This piece closes the top of a robot station's cabinet behind a seam and carries the foot of a 2.5 kg bellows. It lies between side walls 446 mm apart and runs from the seam (y = 0, x = 0 on the centreline) to a rear wall at y 1,072.5.

These must pass through it, in use or when the cabinet is lowered over the lift: a plate 272 x 172 mm centred at y 703.5, a flange 220 mm square centred at y 534.5, and a 40 mm square cable chain centred at x 110, y 817.5. The bellows' foot frame is centred at y 604.5, is 410 x 580 mm outside and 334 x 504 inside, and takes M5 screws at x ±180, at its centre and 240 mm either way. Expect dust, splashes and leaning hands; 150 a year.

Walls on three sides and the seam fix the outline, so the roof can be a flat sheet, 446 x 1,072.5 mm, laser-cut from 2 mm DC01. It is welded to its neighbours and coated with them. No folds are needed, since the walls and the seam hold its edges.

The opening is the real choice. It must pass the lift's parts yet stay inside the bellows' frame, or dust gets past. I make it 280 x 436 mm, centred at y 625.5. The widest plate then clears by 4 mm a side, the flange by 17 mm at the front and the chain by 6 mm at the rear.

That centre is 21 mm behind the bellows' own, because the chain lies so far back. The opening still lies inside the frame's inner edge, by 13 mm at the rear and 27 mm at the sides.

The corners have a 10 mm radius. Six 5.5 mm holes take the bellows' screws, 40 mm outside the opening's long edges.

The model, in FreeCAD:

```python
"""Roof."""

import FreeCAD as App
import Part
from FreeCAD import Vector

CABINET_W = 450
REAR_Y = 1685
SHELL_T = 2
SHELL_SEAM_Y, SHELL_SEAM = 610, 1  # between the console's shell and the lift's
INNER_W = CABINET_W - 2 * SHELL_T
ROOF_OPENING, ROOF_OPENING_Y = (280, 436), 1236
PLATE_Y = 1215
CLEARANCE = {3: 3.4, 4: 4.5, 5: 5.5, 6: 6.6, 8: 9, 10: 11, 12: 13.5, 16: 17.5}


def row_of(pitch, count):
    return [pitch * (k - (count - 1) / 2) for k in range(count)]


def slab(w, h, z0, z1, radius=0, at=Vector(0, 0, 0)):
    box = Part.makeBox(w, h, z1 - z0, at + Vector(-w / 2, -h / 2, z0))
    if radius:
        upright = [e for e in box.Edges if e.BoundBox.ZLength > (z1 - z0) / 2]
        box = box.makeFillet(radius, upright)
    return box


ROOF_Y = SHELL_SEAM_Y + SHELL_SEAM / 2
BELLOWS_SCREWS = [Vector(x, PLATE_Y + y, 0) for x in (-180, 180) for y in row_of(240, 3)]

length = REAR_Y - SHELL_T - ROOF_Y
roof = slab(INNER_W, length, -SHELL_T, 0, at=Vector(0, length / 2, 0))
opening = slab(*ROOF_OPENING, -SHELL_T - 1, 1, 10, Vector(0, ROOF_OPENING_Y - ROOF_Y, 0))
holes = [
    Part.makeCylinder(CLEARANCE[5] / 2, SHELL_T + 2, screw - Vector(0, ROOF_Y, SHELL_T + 1))
    for screw in BELLOWS_SCREWS
]
roof = roof.cut([opening] + holes)

result = roof
Part.show(result)
```
